Our camera drone lands on two skids, plain aluminium tubes 12 mm in diameter with 1.5 mm walls and open ends. Each end needs a soft shoe. It should protect the tube from gravel and tarmac, keep grit out of the tube's mouth as far as practical, and soften the touch-down. From the skid's end inward there are 213 mm of free tube before the leg's fitting.

The hardest landing puts 360 N on one shoe. It must stay on when the aircraft slides over wet grass, yet a crew should be able to replace a worn one by hand, with no tools or glue. Dew, drizzle and sun are normal. Four per aircraft makes 800 a year.

Soft, light and replaceable by hand points to a foam sleeve that grips by its own stretch. At 800 a year a simple two-part mould with a core pin is worth making.

The bore is 11.2 mm on a 12 mm tube, so the foam is stretched by 0.8 mm and holds without glue. It is 120 mm long, of which 117 grip the tube. Spread over that length, 360 N presses the foam with 360 / (12 × 117) = 0.26 MPa. The outside is 23 mm, which gives a foam wall of 5.9 mm before it is stretched.

The outer end is closed by a 3 mm wall that covers the tube's rim and stops the sleeve from creeping inward. A 2 mm hole in it lets the air out as the sleeve is pushed on, and leaves (2 / 9)² = 5% of the tube's 9 mm mouth open to grit. A 7 mm hole would leave 60% open, and the air needs far less. The outer edges are rounded by 2.5 mm so that they don't catch in grass. Four shallow grooves divide the sleeve into five equal lengths.

CAD program (CadQuery, mm):

```python
"""Skid sleeve. Its open end is at z = 0."""

import cadquery as cq

SLEEVE_D, SLEEVE_L, SLEEVE_END, SLEEVE_BORE, SLEEVE_VENT, SLEEVE_RINGS, SLEEVE_GROOVE, SLEEVE_EDGE = 23, 120, 3, 11.2, 2, 5, 1, 2.5

sleeve = (
    cq.Workplane("XZ")
    .polyline([
        (SLEEVE_BORE / 2, 0),
        (SLEEVE_D / 2, 0),
        (SLEEVE_D / 2, SLEEVE_L),
        (SLEEVE_VENT / 2, SLEEVE_L),
        (SLEEVE_VENT / 2, SLEEVE_L - SLEEVE_END),
        (SLEEVE_BORE / 2, SLEEVE_L - SLEEVE_END),
    ])
    .close()
    .revolve(360, (0, 0, 0), (0, 1, 0))
    .edges("%CIRCLE")
    .edges(cq.selectors.RadiusNthSelector(-1))
    .fillet(SLEEVE_EDGE)
)

grooves = (
    cq.Workplane("XZ")
    .pushPoints([(SLEEVE_D / 2, SLEEVE_L * k / SLEEVE_RINGS) for k in range(1, SLEEVE_RINGS)])
    .circle(SLEEVE_GROOVE)
    .revolve(360, (0, 0, 0), (0, 1, 0))
)

result = sleeve.cut(grooves)
```
